To notice a lost phase, a three-pole overload relay must sense which of its three bimetal strips has bent least. This slide does that: a lever pushes it to the right, and the coldest strip holds it back.

Datum: left face and back edge of the middle strip.

- Strips: 17.8 mm apart, upright, bending to the right. Heaters cover their left faces up to 3 mm from the back edge.
- Guides: two walls 1.3 mm thick, 7.1 mm left and 10.7 mm right, with notches 2.3 mm high, from 4.1 to 9 mm behind.
- Lever: 1 to 4 mm behind the left strip, with a fork 2 mm wide, centred 0.95 mm left of that strip's face. It pushes with up to 4.4 N.
- Travel: 1.1 mm left, 3 mm right. Side walls: 23.8 mm left, 27.4 mm right.
- Strips reach an estimated 160 °C.
- Free movement matters: the relay decides within 0.3 mm.
- 100,000 a year.

Three feelers on one bar, each to the left of its strip, make the slide stop at whichever strip has moved least. Moulding them in one piece fixes their spacing without adjustment. PPS with 40% glass stands the strips' heat and stays stiff.

The bar is 2 mm thick and 4.7 mm deep, which leaves 0.15 mm above and below in the notches and 0.2 mm front to back, enough to run freely. It is 46.6 mm long and ends 0.2 and 0.3 mm short of the side walls at the limits of travel.

The feelers are 1.9 mm thick and reach 2.2 mm past the strips' back edges, 0.8 mm short of the heaters. Their ends taper so that they find their way beside the strips. If one strip takes the whole 4.4 N where the feeler's taper begins, 5.4 mm from the bar, its root sees 4.4 × 5.4 / 0.67 = 35 MPa.

The left feeler also passes through the lever's fork with 0.1 mm of play, so no separate pin is needed.

The part in CadQuery (millimetres):

```python
"""Pull slide. The differential lever's fork, over its left feeler, keeps it against the coldest bimetal.

The brief's datum lies at x = -1.8, y = 18; +y points to the back, and z = 0 is the middle of the notches' height.
"""

import cadquery as cq

PITCH = 17.8
POLES = (-PITCH, 0, PITCH)
BIMETAL_X = -1.8
SLIDE_T = 2
SLIDE_X = (-24.3, 22.3)
SLIDE_Y = (22.2, 26.9)
FEELER_R, FEELER_Y = 0.95, 16.8


def pip(root, way, radius, length):
    """A cone that tapers the end of a feeler."""
    return cq.Solid.makeCone(radius, 0.6 * radius, length, cq.Vector(*root), cq.Vector(*way))


feeler_x = BIMETAL_X - FEELER_R

bar = (
    cq.Workplane("XY", origin=(SLIDE_X[0], SLIDE_Y[0], 0))
    .box(SLIDE_X[1] - SLIDE_X[0], SLIDE_Y[1] - SLIDE_Y[0], SLIDE_T, centered=(False, False, True))
)
feelers = (
    cq.Workplane("XZ", origin=(0, SLIDE_Y[0], 0))
    .pushPoints([(x + feeler_x, 0) for x in POLES])
    .circle(FEELER_R)
    .extrude(SLIDE_Y[0] - FEELER_Y)
)
bar = bar.union(feelers)
for x in POLES:
    bar = bar.union(cq.Workplane(obj=pip((x + feeler_x, FEELER_Y, 0), (0, -1, 0), FEELER_R, 1)))

result = bar
```
